- Separates the solder side of a mains circuit board from openings in the housing wall beside it. Air paths from mains joints to the outside must be at least 5.5 mm.
- Datum: distance outward from the solder face, depth from the unit's back, height from the middle.
- Board: rear edge at depth 7. Leads project 1.2 mm; the first start at depth 15.5, one of them live at height −29.3.
- Housing wall: inner face at 2.0 mm, 1.2 mm thick. Seam at depth 8.7; two windows at depth 11.5 to 13.1, heights ±24.2 to ±30.4.
- Snap tabs inside the wall: inner face at 1.0 mm, ending at depth 13.1.
- Slots for the board's rear edge leave 0.6 mm on the solder side.
- Ribs limit the height to ±41.1.
- 40 °C, shaking in transport, 3 kV test.
- Yearly need: 100,000.

From the live lead out through the nearest window is only about √(2.4² + 0.8²) + 1.2 = 3.7 mm, against 5.5 mm required. The board's place is fixed, so a sheet has to lengthen the path.

I use 0.5 mm flame-retardant polycarbonate, die-cut and then cranked hot. It fits the 0.6 mm left in the board's slots. The rear strip is self-adhesive and lies flat on the board, inside the snap tabs.

Further forward the film must pass outside the leads. It steps out 1.3 mm at 45°, between the tabs' end at depth 13.1 and the first lead at 15.5. There it clears the lead ends by 0.1 mm and the wall by about 0.2 mm. The inner bend radius is one thickness.

The film runs from depth 7, behind the seam, to 23, which is 9.9 mm past the windows. It is 80 mm long, so it reaches 9.6 mm beyond each window and still fits between the ribs.

CAD program (build123d, mm):

```python
"""Insulating film. Insulating film between the solder side and the left snap windows and seam

x = 0 is the middle of the unit's width: the solder face lies at x = -5.7, and outward is -x.
y = 0 is the unit's back, with depth along -y; z is the height from the middle.
"""

from build123d import *

PLAY = 0.1
POLE_X = 0.5
BLOCK_W = 10.4
BOARD_T = 1
BOARD_TOP = POLE_X - BLOCK_W / 2
BOARD_BACK = 7
LEAD_L = 2.2
LINER_T, LINER_L, LINER_CRANK, LINER_FRONT = 0.5, 80, 13.5, 23
BOARD_UNDER = BOARD_TOP - BOARD_T


def folded(path, t, r):
    """The section of a strip t thick, folded along its middle line with inner radius r."""
    with BuildSketch(mode=Mode.PRIVATE) as sketch:
        with BuildLine():
            FilletPolyline(*path, radius=r + t / 2)
        trace(line_width=t)
    return sketch.sketch


LINER_IN, LINER_OUT = BOARD_UNDER - LINER_T / 2, BOARD_TOP - LEAD_L - PLAY - LINER_T / 2
LINER_PATH = [(LINER_IN, -BOARD_BACK), (LINER_IN, -LINER_CRANK), (LINER_OUT, LINER_OUT - LINER_IN - LINER_CRANK), (LINER_OUT, -LINER_FRONT)]

with BuildPart() as liner:
    with BuildSketch():
        add(folded(LINER_PATH, LINER_T, LINER_T))
    extrude(amount=LINER_L / 2, both=True)

result = liner.part
```
